One sheet finishes the stator stack of a two-phase stepper motor with 1.8 degree steps, and must carry flux like the 45 below it and give the motor's front cap a flat seat at its corners. From the axis: the rotor has 50 teeth on 25.9 mm and needs a gap of 0.05 mm; each pole's coil lies between 15.1 and 17.8 mm out and is up to 11.2 mm wide over a lined stem, laid by a needle that enters between the poles; M3 screws pass on a 31 mm square; cap lips bored to 50.01 mm centre the corners; and the frame may be 42 mm square. The sheet below offers eight pegs, 1.5 mm across and 0.25 mm high, at (±19, ±11.6) and (±11.6, ±19) mm; 500,000 such end sheets are used a year.

Pegs on this sheet would hold the front cap off its seat, so it gets plain holes where the pegs arrive. They are 1.48 mm across and grip by 0.02 mm. The same progressive die makes it as makes the others, with those punches set to pierce, in 0.5 mm M400-50A.

Eight poles stand 45 degrees apart, 6.25 rotor pitches, which puts neighbours a quarter pitch apart for the two phases. Each stem is 3.6 mm wide. Its flux splits into two yokes, so 2.1 mm at the flats is enough.

Every shoe has six teeth, parted by round-bottomed grooves 0.9 mm wide and 0.6 mm deep. They are pitched at 6.9 degrees rather than the rotor's 7.2. Over a shoe's five pitches, that widens the opening between shoes by about 0.34 mm, to 1.63 mm, for the needle.

The corners follow a 50 mm circle and are ground together with the 26 mm bore once the sheets are stacked. The screw holes are 3.4 mm, as they only let the screws through.

The model, in build123d:

```python
"""Stator end lamination."""

import math
from build123d import *

SIDE = 42
SCREW_PITCH = 31
SHEET = 0.5
STACK_CORNER_D, STACK_BLEND = 50, 2  # the corners are ground in one holding with the bore, and stay bare under the caps' lips
BORE_D = 26
POLES = 8
POLE_TEETH, POLE_TOOTH_PITCH = 6, 6.9  # degrees
GROOVE_W, GROOVE_DEPTH = 0.9, 0.6
OPENING = 1.63  # between two shoes, for the winding needle
STEM_W = 3.6
YOKE = 18.9  # from the axis to the slots' floor
SHOE_ROOT, SHOE_TIP = 14.6, 14.2  # the shoe's back: at the stem along the pole, and at the opening along the slot
SLOT_R = 0.3
DIMPLE_D, DIMPLE_H, DIMPLE_GRIP = 1.5, 0.25, 0.02  # interlocks
DIMPLE_AT = (19, 11.6)
CLEARANCE_D = 3.4
POLE_ANGLE = 360 / POLES
ON_BASE = (Align.CENTER, Align.CENTER, Align.MIN)
SCREW_SPOTS = [(x * SCREW_PITCH / 2, y * SCREW_PITCH / 2) for x, y in ((1, 1), (-1, 1), (-1, -1), (1, -1))]
STATOR_DIMPLE_SPOTS = [(sx * x, sy * y) for x, y in (DIMPLE_AT, DIMPLE_AT[::-1]) for sx in (1, -1) for sy in (1, -1)]
GROOVE_ANGLES = [k * POLE_ANGLE + (i - (POLE_TEETH - 2) / 2) * POLE_TOOTH_PITCH for k in range(POLES) for i in range(POLE_TEETH - 1)]


def turned(point, degrees):
    """A point (x, y), turned about the axis."""
    c, s = math.cos(math.radians(degrees)), math.sin(math.radians(degrees))
    return (point[0] * c - point[1] * s, point[0] * s + point[1] * c)


def both_sides(half):
    """An outline that is symmetric about x, from its half on the -y side."""
    return half + [(x, -y) for x, y in reversed(half) if abs(y) > 1e-6]


def frame_outline(corner_d, blend, inset=0):
    """The square frame, with its corners cut on a circle."""
    with BuildSketch() as outline:
        Rectangle(SIDE - 2 * inset, SIDE - 2 * inset)
        Circle(corner_d / 2 - inset, mode=Mode.INTERSECT)
        fillet(outline.vertices(), blend - inset)
    return outline.sketch


def slot_half(inset, mouth_w, mouth_from):
    """Half of a winding slot that lies along +x, inset from the steel: its mouth, the shoe's back, the stem and the yoke."""
    root, tip = Vector(turned((SHOE_ROOT, STEM_W / 2), -POLE_ANGLE / 2)), Vector(SHOE_TIP, -OPENING / 2)
    way = (tip - root).normalized()
    on_shoe = root + Vector(way.Y, -way.X) * inset
    across = Vector(turned((0, 1), -POLE_ANGLE / 2))
    at_stem = on_shoe + way * ((STEM_W / 2 + inset - on_shoe.dot(across)) / way.dot(across))
    at_mouth = on_shoe + way * ((-mouth_w / 2 - on_shoe.Y) / way.Y)
    return [(mouth_from, -mouth_w / 2), (at_mouth.X, at_mouth.Y), (at_stem.X, at_stem.Y),
            turned((YOKE - inset, STEM_W / 2 + inset), -POLE_ANGLE / 2), ((YOKE - inset) / math.cos(math.radians(POLE_ANGLE / 2)), 0)]


def stator_outline():
    with BuildSketch() as slot:
        Polygon(*both_sides(slot_half(0, OPENING, BORE_D / 2 - 1)), align=None)
        fillet(slot.vertices().filter_by(lambda v: abs(v.Y) > OPENING or v.X > YOKE), SLOT_R)
    with BuildSketch() as outline:
        add(frame_outline(STACK_CORNER_D, STACK_BLEND))
        Circle(BORE_D / 2, mode=Mode.SUBTRACT)
        with PolarLocations(0, POLES, POLE_ANGLE / 2):
            add(slot.sketch, mode=Mode.SUBTRACT)
        with Locations([Rot(0, 0, angle) * Pos(BORE_D / 2, 0) for angle in GROOVE_ANGLES]):
            SlotOverall(2 * GROOVE_DEPTH, GROOVE_W, mode=Mode.SUBTRACT)
        with Locations(SCREW_SPOTS):
            Circle(CLEARANCE_D / 2, mode=Mode.SUBTRACT)
    return outline.sketch


outline = stator_outline()
spots = STATOR_DIMPLE_SPOTS
last = True

with BuildPart() as sheet:
    extrude(outline, SHEET, dir=(0, 0, 1))
    with Locations(spots):
        Cylinder((DIMPLE_D - DIMPLE_GRIP) / 2, SHEET if last else DIMPLE_H, align=ON_BASE, mode=Mode.SUBTRACT)
    if not last:
        with Locations([(x, y, SHEET) for x, y in spots]):
            Cylinder(DIMPLE_D / 2, DIMPLE_H, align=ON_BASE)

result = sheet.part
```
